- Holds the post of an emergency stop button on the side of a rover's chassis.
- Datum: outer face of the chassis rail, at mid-height. The rail is 60 mm high and 12 mm thick, and may be drilled.
- Post: upright tube, 20 mm outside and 14 mm inside, its axis 45 mm out from the rail. It is cranked, so it must not turn.
- A 4 mm lead comes down the tube and has to pass through the rail into the sealed chassis, never in the open.
- A blow on the button presses down with 250 N, 160 mm forward of the post's axis.
- The tyres come within 60 mm of that axis behind and 100 mm ahead. A box on the chassis overhangs the rail by 10 mm, from 27 mm above the datum.
- Snow, ice, -25 °C. Ten a year.

The blow puts 250 x 0.16 = 40 N m into this part, and the tube's seat has to take it. The seat is 20.1 mm wide and 28 mm deep, which keeps the peak pressure near 6 x 40,000/(20 x 28²) = 15 MPa.

A 40 x 50 x 60 mm block, sawn from 6061-T6 bar and milled, leaves 5 mm of wall outside the seat and 10 mm at its sides. Its top stays 2 mm under the box. Below the seat the bore narrows to 14 mm. The tube stands on that step, and the lead runs on into a 10 mm cross hole to the rail. Put together dry, the part doesn't keep the chassis sealed: meltwater gets in through the seat's 0.1 mm of play and behind the foot. So the tube is bonded into its seat with retaining compound all round, and a bead of sealant is laid round the foot's edge on the rail once its screws are tight. The faces between foot and rail stay dry, because their friction carries the load, and along the top the bead stays under 2 mm high, to clear the box. The bonded tube comes out only with heat, so for repairs foot and post leave the rail together.

An M6 screw through the side wall enters a hole in the tube and fixes the crank's direction. That hole opens into the tube's bore, so the screw goes in with thread lock, which seals its thread against meltwater. It is driven before the retaining compound sets, while the tube can still be turned to it. Four M5 threads, 26 x 32 mm apart, face the rail, so the screws go in from inside the chassis. The 40 N m loads each with about 485 N in shear, which clamping friction carries.

CAD program (CadQuery, mm):

```python
"""Stop foot. z runs outward from the rail, y up."""

import math
import cadquery as cq

CHASSIS_W = 410
STOP_Y = 250
STOP_FOOT_W, STOP_FOOT_H, STOP_FOOT_L, STOP_FOOT_THREAD = 40, 50, 60, 14
STOP_SCREWS = [(x, y) for x in (13, -13) for y in (16, -16)]
STOP_POST_BORE = 14
STOP_SEAT = 20.1
STOP_SEAT_DEPTH = 28
STOP_SCREW_Z = 11
STOP_WAY_D, STOP_WAY_Z, STOP_WAY_DEPTH = 10, -13, 44  # the lead's way through foot and rail
PITCH = {3: 0.5, 4: 0.7, 5: 0.8, 6: 1.0, 8: 1.25, 10: 1.5}


def drill_depth(d, depth):
    """How deep the tap drill goes under a blind thread."""
    return depth + math.ceil(3 * PITCH[d])


def tap_drill(d):
    return round(d - PITCH[d] + 0.01, 1)


def blind_thread(d, depth):
    """A blind tapped hole, up from the origin, to cut away."""
    core, deep = tap_drill(d) / 2, drill_depth(d, depth)
    return (
        cq.Workplane("XZ")
        .polyline([(0, 0), (d / 2, 0), (d / 2, depth), (core, depth), (core, deep), (0, deep + core / math.tan(math.radians(59)))])
        .close()
        .revolve(360, (0, 0, 0), (0, 1, 0))
    )


post_z = STOP_Y - CHASSIS_W / 2
post = cq.Workplane("XZ", origin=(0, STOP_FOOT_H / 2, post_z))

# a bead of sealant runs round its edge on the rail
foot = cq.Workplane("XY").box(STOP_FOOT_W, STOP_FOOT_H, STOP_FOOT_L, centered=(True, True, False))
# the post is bonded and sealed in it with retaining compound
foot = foot.cut(post.circle(STOP_SEAT / 2).extrude(STOP_SEAT_DEPTH))
foot = foot.cut(post.circle(STOP_POST_BORE / 2).extrude(STOP_WAY_DEPTH))
foot = foot.faces(">Y").edges("%CIRCLE").chamfer(0.5)
foot = foot.cut(cq.Workplane("XY").center(0, STOP_WAY_Z).circle(STOP_WAY_D / 2).extrude(post_z))
thread = blind_thread(5, STOP_FOOT_THREAD)
for x, y in STOP_SCREWS:
    foot = foot.cut(thread.translate((x, y, 0)))
# M6 for the post's screw, which thread lock seals
foot = foot.cut(cq.Workplane("YZ", origin=(0, STOP_SCREW_Z, post_z)).circle(6 / 2).extrude(STOP_FOOT_W / 2))

result = foot
```
